This plate carries a window regulator's lift arm and gearbox inside a wet car door. Datum: pivot axis, x toward the output shaft, heights from the gearbox seat, positive to the cabin.

- Door: 0.8 mm panel, M6 bolts, 12 mm long at most, from the cabin side at (0, ±47.5), panel at height 14, and (118, ±59), height 15. The plate provides the threads and hangs on the panel until bolted.
- Pivot pin: 12 mm tail at (0, 0), shoulder at height 4.1.
- Gearbox: 29 mm spigot at (129, 0); 4.8 mm screws from below at (130.3, -37.5), (173.6, -1.9), (122.7, 37.3).
- Steel bracket welded under the seat, feet at (132, ±25). Its 7.15 mm hole at (129, 0) takes the output shaft's 7 mm pilot and so centres the gearbox before its screws are tightened.
- The arm swings beneath: 4.0 high within 62 mm of the pivot, but 2.0 where it passes under the bolt at (0, -47.5); its tail is at seat level by 70 mm and ends at radius 91; rivet heads 0.8 high at radius 83.5. The toothed sector riveted under the tail runs on below the seat, its top 2.5 mm under seat level.
- Load: 2.2 kN at the pivot, 10 N m from the gearbox.
- 200,000 a year.

Everything hangs on the distance between pivot and output shaft, so one pressing carries both, and the bracket, whose hole sets the shaft's place, is welded to it in a jig with pins in the pivot's and the pilot's holes. The plate is 1.5 mm galvanised DX51D, blanked, drawn as a tray in two steps and pierced afterwards, so that forming doesn't pull the holes out of place. The coil's zinc serves in the wet door without later plating.

The floor steps down toward the gearbox. Its underside is 4.1 mm high at the pivot, then 1.5 mm over the arm's rivet heads, which clears them by 0.7 mm, and then the seat follows. The tray's walls slope at 15° so that they draw, and they stiffen the plate up to the four ears.

Each ear has an 8.7 mm hole for an M6 clinch nut. The pivot's 2.2 kN on a 12 mm tail in 1.5 mm sheet is 122 MPa. The spigot's hole is 29.6 mm, so the gearbox can shift a little while it is lined up. A bent hook leaves a 1.5 mm throat for the 0.8 mm panel; it has no barb, so the fitter steadies the unit.

The part in CadQuery (millimetres):

```python
"""Base plate."""

import cadquery as cq
from math import copysign, cos, radians, sin, tan

PIVOT_TAIL_D = 12
CUT_PLAY = 0.3
RIVET_PLAY = 0.2
PLATE_T, FLOOR_Z, STEP_Z, FRONT_EAR_Z, REAR_EAR_Z, WALL_DRAFT = 1.5, 5.6, 3, 14, 15, 15
EARS = [(x, side * y, z) for x, y, z in ((0, 47.5, FRONT_EAR_Z), (118, 59, REAR_EAR_Z)) for side in (1, -1)]
DIMPLE = 0.8
NUT_SHANK_D = 8.7  # M6 clinch nuts behind the sheet, for the door's M6 bolts, 12 long at most
WINDOWS = [(25, 0, 9)] + [(x, side * y, d) for x, y, d in ((10, 24, 10), (54.5, 11.5, 14), (81.5, 11.5, 10)) for side in (1, -1)]
HOOK = cq.Location((-16, 26, 0), (0, 0, 1), 27)  # root of the tab that hangs the unit on the door panel
TOE_Z, TOE_H = FRONT_EAR_Z + 1.5, 2.5  # its toe passes behind a panel of 0.8
MODULE, SECTOR_TEETH = 2, 120
PINION_TEETH = 9
CENTRES = MODULE * (SECTOR_TEETH + PINION_TEETH) / 2
GEARBOX_TURN = 2
SPIGOT_R = 14.5
FEET = [(0, -37.5), (44.5, -3.5), (-5, 37.5)]
SIDE = cq.Plane.XZ((0, 85, 0))  # sections drawn here run 170 across the plate


def profile(corners, plane="XY"):
    """A closed outline; a third number rounds that corner."""
    points = [cq.Vector(*c[:2]) for c in corners]
    bends = []
    for before, point, after, corner in zip(points[-1:] + points[:-1], points, points[1:] + points[:1], corners):
        a, b = (point - before).normalized(), (after - point).normalized()
        reach = sum(corner[2:]) * tan(a.getAngle(b) / 2)
        bends.append((point - a * reach, point + b * reach))
    outline = cq.Workplane(plane).moveTo(bends[0][1].x, bends[0][1].y)
    for start, end in bends[1:] + bends[:1]:
        outline = outline.lineTo(start.x, start.y)
        if (end - start).Length > 1e-6:
            outline = outline.tangentArcPoint((end.x, end.y), relative=False)
    return outline.close()


def mirrored(corners):
    return corners + [(x, -y, *r) for x, y, *r in reversed(corners)]


def shifted(corners, by):
    """The line of corners moved to its right, with its bends kept concentric."""
    ways = [(cq.Vector(*b[:2]) - cq.Vector(*a[:2])).normalized() for a, b in zip(corners, corners[1:])]
    line = []
    for corner, a, b in zip(corners, ways[:1] + ways, ways + ways[-1:]):
        way, step = a + b, by / (1 + a.dot(b))
        line.append((corner[0] + way.y * step, corner[1] - way.x * step,
                     *(r + by * copysign(1, a.cross(b).z) for r in corner[2:])))
    return line


def below(corners, depth, plane=SIDE):
    """The section of all that lies deeper than depth under this line."""
    line = shifted(corners, depth)
    return profile([*line, (line[-1][0], -20), (line[0][0], -20)], plane)


def turned(corners, at):
    return profile(corners, "XZ").revolve(360, (0, 0, 0), (0, 1, 0)).translate(at)


def pierce(body, holes):
    for x, y, d in holes:
        body = body.cut(cq.Workplane("XY", origin=(x, y, -50)).circle(d / 2).extrude(100))
    return body


def in_plate(x, y):
    """A place in the gearbox, measured on the base plate."""
    turn = radians(GEARBOX_TURN)
    return CENTRES + x * cos(turn) - y * sin(turn), x * sin(turn) + y * cos(turn)


PLATE_HOLES = [(0, 0, PIVOT_TAIL_D + RIVET_PLAY), (CENTRES, 0, 2 * (SPIGOT_R + CUT_PLAY)), *WINDOWS, *((*in_plate(*foot), 5.5) for foot in FEET),
               *((x, y, NUT_SHANK_D) for x, y, _ in EARS)]


def plate_form(depth):
    """All that lies deeper than depth under the plate's upper face."""
    wall = [(-60, 35), (33, 35, 30), (50, 25.5, 20), (82, 25.5, 14), (103, 49, 10), (210, 49)]
    floor = [(-70, FLOOR_Z), (66, FLOOR_Z, 6), (72.5, STEP_Z, 4.5), (92.5, STEP_Z, 4.5), (97, 0, 3), (220, 0)]
    rim = [(-45, FRONT_EAR_Z), (15, FRONT_EAR_Z, 60), (75, REAR_EAR_Z, 60), (195, REAR_EAR_Z)]

    wide = shifted(wall, -depth / cos(radians(WALL_DRAFT)) - 2 * tan(radians(WALL_DRAFT)))
    narrow = shifted(wide, 22 * tan(radians(WALL_DRAFT)))
    upper = profile(mirrored(wide), cq.Plane.XY((0, 0, REAR_EAR_Z + 2))).val()
    lower = profile(mirrored(narrow), cq.Plane.XY((0, 0, REAR_EAR_Z + 2 - 22))).val()
    tray = cq.Workplane(obj=cq.Solid.makeLoft([upper, lower], True))
    tray = tray.cut(below(floor, depth).extrude(170))
    tray = tray.edges().filter(lambda e: abs(e.Center().y) > 10 and e.Center().z < 7).fillet(2 + depth)

    form = below(rim, depth).extrude(170).cut(tray)
    form = (
        form.edges()
        .filter(lambda e: e.Center().z > FRONT_EAR_Z - depth - 0.1 and abs(e.Center().y) < 55)
        .fillet(3.5 - depth)
    )
    for x, y, z in EARS:
        form = form.cut(turned([(0, -DIMPLE), (5.6, -DIMPLE), (7.5, 0), (7.5, 1), (0, 1)], (x, y, z - depth)))
    form = form.cut(turned([(0, -0.4), (2.4, -0.4), (3, 0), (3, 1), (0, 1)], (107.5, 55.5, REAR_EAR_Z - depth)))  # tells left from right
    hook = below([(-4, FLOOR_Z), (0, FLOOR_Z, 1.5), (0.7, 22, 3), (9, 22)], depth, cq.Plane.YZ((-9, 0, 0))).extrude(15)
    return form.union(cq.Workplane(obj=hook.val().moved(HOOK)))


def plate_outline():
    side = [(-9.5, 58.5, 4), (7.5, 58.5, 9), (18, 40.5, 10), (37, 39, 25), (50, 31, 20), (80, 31, 15), (104, 66.5, 10), (124, 66.5, 6)]
    far_end = [(132, 60, 4), (132, 55.5, 2), (127, 53, 2), (127, 45.5, 2), (131, 42, 4), (133, 32, 3), (142, 32, 6)]
    seat = [(160, 20, 20), (180.5, 6, 7), (180.5, -6, 5), (171, -11, 4), (166, -16, 4), (141, -28, 14), (139, -43, 5), (141, -53, 3), (135, -57, 2), (133, -63, 3)]
    front = [(-9.5, -35, 2), (-19, -27, 3), (-20, -22, 1), (-25.5, -21, 1), (-25.5, 16, 1), (-20, 17, 1.5), (-19.3, 22), (-24.5, 23.5), (-25, 30), (-13.6, 30),
             (-11, 25.5, 1), (-8.5, 26.5, 1), (-9.5, 34, 3)]
    return profile(side + far_end + seat + mirrored(side)[len(side):] + front, cq.Plane.XY((0, 0, -30)))


plate = plate_form(0).cut(plate_form(PLATE_T)).intersect(plate_outline().extrude(60))
foot, top = FLOOR_Z + 0.01, TOE_Z + TOE_H
round_hook = [(-30, foot), (-19.8, foot), (-19.8, TOE_Z, 0.5), (-22.5, TOE_Z, 1), (-22.5, top, 1), (-12.4, top, 2), (-12.4, foot), (-10.5, foot), (-10.5, 25), (-30, 25)]
plate = plate.cut(profile(round_hook, "XZ").extrude(-40))

result = pierce(plate, PLATE_HOLES)
```
